Two small cameras on an inspection drone share one housing that tilts. Datum: z along the tilt axis, x along the view, y down, origin where the axes cross.

- Tilt motor: 20 mm across, from z 10 to 19. It has a 6 mm pilot and three M2 threads on a 10 mm circle at 60, 180 and 300 degrees, and leads pass through its middle.
- The fixed cup around the motor ends at z 16. Its lug, at radius 10.5 to 12, reaches z 14.2 at 210 degrees from x toward y with the view level. It must stop you at 43.5 degrees up and 103.5 down.
- Camera holder: 22 mm across, z -16 to 6.5.
- Window frame: an oval tongue, 20.5 along z by 15 mm, centred on z -4.
- End lid: a 22.4 mm spigot from z -20 to -16, with M1.6 threads at 120 and 240 degrees, z -18.

The load is only the cameras' weight. It must be light and true. 200 a year.

Almost every face is round about the tilt axis, so I turn it from 6061 and bore it from both ends.

The body is 25 mm across. The camera side is bored to 22.5 mm, which leaves a 1.25 mm wall and 0.25 mm around the holder. The motor side is bored to 21 mm. Between them a 1.5 mm web takes the motor's pilot and screws, and its 6 mm hole passes the leads.

The motor side ends at z 15.5, half a millimetre short of the fixed cup. An arc slot 1.7 mm deep in that end takes the lug. It is centred opposite the view, 30 degrees from the lug's level position, because the camera looks 60 degrees further down than up.

The oval window, 21 x 15.5 mm, is milled through one side. Two 1.8 mm holes take the lid's screws.

The model, in CadQuery:

```python
"""Camera barrel. Along z, looking toward x."""

import math
import cadquery as cq

SERVO_H = 9
SERVO_PCD = 10
SERVO_PILOT = 6
SERVO_SCREWS = [(SERVO_PCD / 2 * math.cos(math.radians(a)), SERVO_PCD / 2 * math.sin(math.radians(a))) for a in (60, 180, 300)]
CUP_BORE = 21
CUP_T = 5
CUP_WEB = 1.5
PITCH_X = 24
STOP_R = 11.25
STOP_W = 5
STOP_DEPTH = 1.7
PITCH_ARC = 73
BARREL_D, BARREL_BORE, BARREL_ENDS = 25, 22.5, (-20, 15.5)
WEB_Z = PITCH_X - CUP_T - SERVO_H
LID_SPIGOT = 4
LID_SCREW_ANGLES = (120, 240)
WINDOW_L = 21
WINDOW_W = 15.5
WINDOW_Z = -4
M2_CLEAR = 2.2
M16_CLEAR = 1.8


def profile(*points):
    """Half the section of a round piece, as radius and height."""
    return cq.Workplane("XZ").polyline(points).close()


def arc_slot(plane, radius, width, middle, half):
    def at(rad, angle):
        return rad * math.cos(math.radians(angle)), rad * math.sin(math.radians(angle))

    inner, outer = radius - width / 2, radius + width / 2
    start, end = middle - half, middle + half
    return (
        plane.moveTo(*at(inner, start))
        .threePointArc(at(inner, middle), at(inner, end))
        .tangentArcPoint(at(outer, end), relative=False)
        .threePointArc(at(outer, middle), at(outer, start))
        .tangentArcPoint(at(inner, start), relative=False)
        .close()
    )


LID_SCREW_Z = BARREL_ENDS[0] + LID_SPIGOT / 2

r, (z0, z1) = BARREL_D / 2, BARREL_ENDS
barrel = profile(
    (BARREL_BORE / 2, z0), (r, z0), (r, z1 - 0.3), (r - 0.3, z1), (CUP_BORE / 2, z1), (CUP_BORE / 2, WEB_Z), (SERVO_PILOT / 2, WEB_Z),
    (SERVO_PILOT / 2, WEB_Z - CUP_WEB), (BARREL_BORE / 2, WEB_Z - CUP_WEB),
).revolve(360, (0, 0), (0, 1))

window = cq.Workplane("YZ").center(0, WINDOW_Z).slot2D(WINDOW_L, WINDOW_W, 90).extrude(BARREL_D)
stop = arc_slot(cq.Workplane("XY", origin=(0, 0, z1)), STOP_R, STOP_W, 180, PITCH_ARC).extrude(-STOP_DEPTH)
servo_screws = (
    cq.Workplane("XY", origin=(0, 0, WEB_Z))
    .pushPoints(SERVO_SCREWS)
    .circle(M2_CLEAR / 2)
    .extrude(CUP_WEB, both=True)
)
barrel = barrel.cut(window).cut(stop).cut(servo_screws)

lid_screw = cq.Workplane("YZ", origin=(r, 0, LID_SCREW_Z)).circle(M16_CLEAR / 2).extrude(2, both=True)
for a in LID_SCREW_ANGLES:
    barrel = barrel.cut(lid_screw.rotate((0, 0, 0), (0, 0, 1), a))

result = barrel
```
